On each front wheel of a tractor, one piece must hold the top of the steering pivot and also take the push of the tie rod. The datum is the pivot's axis. The pivot pin is 25 mm across and is held by two M8 screws on a 48 mm circle, one ahead and one behind. The knuckle's steel wall stands 65 mm outboard at the piece's lower face and leans away from the axis by 7° going up. The tie rod's ball stud has a fitted 20 mm shank, 165 mm behind the axis, and its ball centre lies 24 mm above the piece. The tie rod pushes or pulls sideways with up to 15.7 kN. Twenty a year, for left and right together, in mud and water.

Pivot, wall and ball stud can all be reached in one plane, so a single flat plate is both pivot ear and lever. It is laser-cut from 20 mm S355, which welds well to the knuckle, and it can be turned over for the other side. The pivot hole is finished in line with the lower one after welding, and the ball stud's hole is reamed to 20 mm for the fitted shank; the laser cuts both 2 mm small.

The edge at the wall is straight and 126 mm long. It is cut square and touches the leaning wall at the lower face; the wedge above, up to 2.5 mm wide, is too narrow for a weld to fill. So fillet welds with 5 mm throats run along both faces, and small ones close the ends; the upper fillet's legs are 2.5 mm longer, to bridge the gap. They carry the steering torque at 15,700 × 165 / (2 × 5 × 126² / 6) = 98 MPa, and the raised ball adds about 35; such welds in S355 bear about 240.

Where the weld ends, the tie rod's lever is 99 mm and the plate 98 mm wide: 15,700 × 99 / (20 × 98² / 6) = 49 MPa. The raised ball also twists the plate, by a similar stress. The arm narrows toward the ball, as the bending does. The kingpin screws go into threads in the plate, so no nuts are needed below.

The part in FreeCAD (millimetres):

```python
"""Steering arm."""

import math
import FreeCAD as App
import Part
from FreeCAD import Vector

KINGPIN_LEAN = 7


def circle(d, count, start=0):
    return [(d / 2 * math.cos(a), d / 2 * math.sin(a)) for k in range(count) for a in [math.radians(start + k * 360 / count)]]


EAR = 20
KNUCKLE_EAR = 78
KNUCKLE_WALL = 55
KINGPIN_SHIM = 1.5  # lies under the arm; chosen at assembly for the pivot's end float
ARM_UP = KNUCKLE_EAR + KINGPIN_SHIM
KINGPIN_SCREWS = circle(48, 2, 90)
STEERING_ARM = (0, 165)
BALL_STUD = 20


def profiled(outline, r, thickness, holes=()):
    """A plate cut to a polygon with rounded corners."""
    points = [Vector(p[0], p[1], 0) for p in outline]
    part = Part.Face(Part.makePolygon(points + points[:1])).extrude(Vector(0, 0, thickness))
    for x, y, *own in outline:
        radius = (own or [r])[0]
        if radius:
            middle = Vector(x, y, thickness / 2)
            corner = [e for e in part.Edges if e.CenterOfMass.distanceToPoint(middle) < 1e-3]
            part = part.makeFillet(radius, corner)
    for points, d in holes:
        for x, y in points:
            part = part.cut(Part.makeCylinder(d / 2, thickness, Vector(x, y, 0)))
    return part


LEAN = math.radians(KINGPIN_LEAN)


def ear_reach(z):
    return (KNUCKLE_WALL + z * math.sin(LEAN)) / math.cos(LEAN)


EAR_HOLES = [([(0, 0)], 25), (KINGPIN_SCREWS, 8)]

x, y = STEERING_ARM
outline = [(ear_reach(ARM_UP), -60, 0), (ear_reach(ARM_UP), 66, 0), (x + 22, y + 26), (x - 24, y + 26), (-40, -38, 34)]

result = profiled(outline, 18, EAR, EAR_HOLES + [([STEERING_ARM], BALL_STUD)])
Part.show(result)
```
